On the back of a figure's shoulder bar, two studs hold the fixed ends of the cylinders that lift the arms; two are needed a year. Each stands in a round socket, 9 mm wide and 4.5 mm deep, whose floor is the datum. An M4 screw comes up through the floor and reaches 6 mm past it. The cylinder's eye is centred 25.8 mm above the floor and takes 10 mm along the stud's axis with its washers. It turns on a 4 mm shoulder screw with a shoulder 16 mm long, then a 2.2 mm neck and an M3 thread ending 7 mm beyond the shoulder. The cylinder pushes sideways with 51 N, and reverses to rest at every cycle.

The eye and its washers fix the stud's length at 20.8 mm. It is a plain 8.95 mm cylinder turned from 7075-T6, which slides into the socket so that the socket's wall shares the side load with the M4 screw.

The shoulder screw is the delicate part. Its shoulder is 6 mm longer than the eye needs, so the stud's end has a 4 mm bore, 6 mm deep, to take the surplus. The bending, 51 N × 5 mm = 0.26 N m, then falls on the 4 mm shoulder at 40 MPa. On the 2.2 mm neck it would be about 240 MPa, repeated at every stroke.

At the socket's mouth the stud itself carries 51 N × 21.3 mm = 1.1 N m, or 16 MPa. The M3 and M4 threads meet inside it, but the tips of the two screws stay 1.8 mm apart.

The model, in CadQuery:

```python
"""Shoulder stud."""

import cadquery as cq

LEAD = 0.3  # lead-in of bores, spigots and threads
PITCH = {3: 0.5, 4: 0.7, 5: 0.8}
PIVOT_LONG = 16
PIVOT_PILOT = 2
FLANGE_T = 1
END_PLAY = 0.2
HUB = PIVOT_LONG - PIVOT_PILOT - 2 * FLANGE_T - END_PLAY  # a link's thickness between its bushes
EYE_D = 4
STUD_EYE = 10
EYE_PIN_LONG = 16
STUD_PILOT = EYE_PIN_LONG - STUD_EYE  # the rest stands in the stud's bore and takes the bending off the screw's neck
END_ROD = 9.5
JOURNAL_PLAY = 0.05
CHEST_FLAT = 6
STUD_D = 9
STUD_FOOT = 2.5
STUD_M4 = 7.2
STUD_M3 = 8
ARM_Y = CHEST_FLAT + FLANGE_T + HUB / 2
SHOULDER_PLANE = ARM_Y + HUB / 2 + END_ROD
SHOULDER_STUD = SHOULDER_PLANE - STUD_EYE / 2 - STUD_FOOT


def hole(d, depth, lead=LEAD, point=True):
    """A drilled hole, from a face at z = 0 upward, with its lead-in and the drill's point."""
    r = d / 2
    mouth = [(r + lead, 0), (r, lead)] if lead else [(r, 0)]
    outline = [(0, 0), *mouth, (r, depth), (0, depth + (0.3 * d if point else 0))]
    return cq.Workplane("XZ").polyline(outline).close().revolve(360, (0, 0, 0), (0, 1, 0))


def tapped(d, depth, lead=LEAD):
    """A blind thread, and the tap drill's hole that runs on past it."""
    pitch = PITCH[d]
    return hole(d - pitch, depth + 2 * pitch, 0).union(hole(d, depth, lead, False))


def eye_seat(z):
    """In a stud's end, the bore for its screw's shoulder and the thread below it; the screw is tightened to 0.8 N m."""
    return (
        hole(EYE_D, STUD_PILOT, point=False)
        .union(tapped(3, STUD_M3, lead=0).translate((0, 0, STUD_PILOT)))
        .rotate((0, 0, 0), (1, 0, 0), 180)
        .translate((0, 0, z))
    )


stud = (
    cq.Workplane("XY")
    .circle((STUD_D - JOURNAL_PLAY) / 2)
    .extrude(SHOULDER_STUD)
    .edges("%CIRCLE")
    .chamfer(LEAD)
    .cut(tapped(4, STUD_M4))
    .cut(eye_seat(SHOULDER_STUD))
)

result = stud
```
